Four cross girders carry the deck of a 20 t cart. Each has an upright web, with the deck as its upper flange; this part is the lower one. The datum is its centre, y along the girder.

- It fits between two beam webs whose faces are 3,050 mm apart.
- The girder's 10 mm web stands on its centre line.
- Tension at mid-span: 330 kN at worst.
- In two of the girders, hanger legs 160 mm wide and 10 mm thick are welded crosswise underneath, at y = −471 and −1,053.
- M6 screws enter from below. At x = 55: y = 80, 160, −290, −370, ±600 and ±900, for conduits and cable ties. At x = −35: y = −581 and −643, for a battery connector.
- All four are to be interchangeable. 80 a year.

Tension sets the section. A strip of 200 × 15 mm has 3,000 mm², and 2,910 mm² at a row with a 6 mm hole, so 330 kN gives 113 MPa. That is under half the yield of S235.

The 200 mm width also leaves 20 mm each side of a hanger leg for its weld. The 15 mm thickness gives the M6 screws a full thread in the plate itself, with no nuts to reach from above, where the web and ribs are in the way.

All ten threaded holes are in every flange, though no girder uses them all. One part then fits all four places, and no two holes share a row across the strip, so the spare ones cost little strength. The outline is laser cut to the 3,050 mm between the beams. The holes are then drilled and tapped, and masked when the frame is painted.

The part in build123d (millimetres):

```python
"""Girder flange."""

from build123d import *

AXLE_X = 1200
BEAM_Y = 1650  # from the middle of the cart to the middle of each beam
BEAM_W = 250
GIRDER_X, GIRDER_W, GIRDER_T = (-AXLE_X, -400, 400, AXLE_X), 200, 15
GIRDER_L = 2 * BEAM_Y - BEAM_W
FLANGE_HOLE_X = 55
SIGNAL_PIPE = (-1250, 120, 1800)
POWER_PIPE = (-150, -330, 1450)
SADDLE_PITCH = 80
MOTOR_TIE_Y = 600
LEAD_TIE_Y = 900
TRAY_X = -1080
TRAY_Y = -762
TRAY_REACH = 615
PLUG_Y = 150
PLUG_BODY = (60, 80, 30)
PLUG_SCREWS = 62
PLUG_X = TRAY_X + TRAY_REACH
SIDES = (1, -1)


def outline(corners):
    """A polygon. A third number rounds that corner, or chamfers it if it is negative."""
    with BuildSketch() as sketch:
        Polygon(*[corner[:2] for corner in corners], align=None)
        for x, y, size in (corner for corner in corners if len(corner) == 3):
            vertex = sketch.vertices().sort_by_distance((x, y, 0))[0]
            fillet(vertex, size) if size > 0 else chamfer(vertex, -size)
    return sketch.sketch


def oblong(width, height, *corner):
    return [(sx * width / 2, sy * height / 2, *corner) for sx, sy in ((1, 1), (-1, 1), (-1, -1), (1, -1))]


GIRDER_TAPS = [
    *[(FLANGE_HOLE_X, y + s * SADDLE_PITCH / 2, 6) for _, y, _ in (SIGNAL_PIPE, POWER_PIPE) for s in SIDES],
    *[(PLUG_X + PLUG_BODY[0] / 2 - GIRDER_X[1], TRAY_Y + PLUG_Y + s * PLUG_SCREWS / 2, 6) for s in SIDES],
    *[(FLANGE_HOLE_X, s * y, 6) for y in (MOTOR_TIE_Y, LEAD_TIE_Y) for s in SIDES],
]
corners = oblong(GIRDER_W, GIRDER_L)
thickness = GIRDER_T
holes = GIRDER_TAPS

with BuildPart() as part:
    extrude(outline(corners), thickness / 2, both=True)
    for x, y, d in holes:
        with Locations((x, y)):
            Hole(d / 2)

result = part.part
```
